- The on/off button of a desktop engraver: it passes a finger's push through a cover to a latching switch.
- Heights are from the circuit board's top.
- Switch stem: 3.3 mm square, its top at 12.5 mm, with the top edges broken by 0.3 mm. It travels 2.5 mm down, and stays 1.5 mm down when latched on.
- Switch body, round the stem: 8.5 mm square, its top at 8.2 mm.
- Cover: underside at 15 mm, top at 17 mm, with a round hole of 8.8 mm over the stem.
- The cap must still stand above the cover when pressed right down, and must not fall out if the machine is turned over.
- It goes on before the cover, without tools or glue.
- Finger force only; thousands of presses, with dusty hands.
- Make 3,000 a year.

Round hole, round button: I turn it from 6061-T6 bar and anodise it, which needs no mould for so small a run and resists wear from fingers.

The body is 8 mm across, with 0.4 mm of play round it in the cover's hole. A flange 10 mm across at the bottom cannot pass the hole, so the cover keeps the cap in and nothing has to grip the stem.

A bore 5 mm wide and 1.5 deep sits over the stem, whose corners measure 4.7 mm across. The cap's lower face is then at 11 mm, and the 3.3 mm flange ends at 14.3 mm, 0.7 mm under the cover. Turned over with the switch off, the cap drops only that far and stays on the stem. With the switch latched on, the stem's top is at 11 mm: the cap then drops 2.2 mm and comes 0.7 mm clear of the stem, though the flange still keeps it in the cover. Upright again, it falls back over the stem: with all the play to one side, the corners of the stem's top lie 2.3 mm from the cap's axis, and the bore's mouth reaches 2.8 mm.

At 10 mm high it reaches 21 mm: 4 mm above the cover at rest and 1.5 mm when pressed right down. Its lower face is then at 8.5 mm, 0.3 mm over the switch's body, so the bore can't be made much deeper.

A 0.3 mm chamfer leads the stem in, and the outer edges at top and bottom are broken by 0.5 mm.

The part in OpenSCAD (millimetres):

```openscad
// Button cap. z = 0 is its lower face, 11 mm above the circuit board's top when the switch is off.

$fn = 96;

cap_d = 8;
cap_h = 10;
cap_edge = 0.5;
cap_flange_d = 10;  // keeps the cap under the cover
cap_flange_t = 3.3;
cap_bore_d = 5;  // lies over the stem
cap_bore_l = 1.5;
cap_lead_in = 0.3;

module cap() {
    rotate_extrude()
        polygon([
            [0, cap_bore_l],
            [cap_bore_d / 2, cap_bore_l],
            [cap_bore_d / 2, cap_lead_in],
            [cap_bore_d / 2 + cap_lead_in, 0],
            [cap_flange_d / 2 - cap_edge, 0],
            [cap_flange_d / 2, cap_edge],
            [cap_flange_d / 2, cap_flange_t],
            [cap_d / 2, cap_flange_t],
            [cap_d / 2, cap_h - cap_edge],
            [cap_d / 2 - cap_edge, cap_h],
            [0, cap_h]
        ]);
}

cap();
```
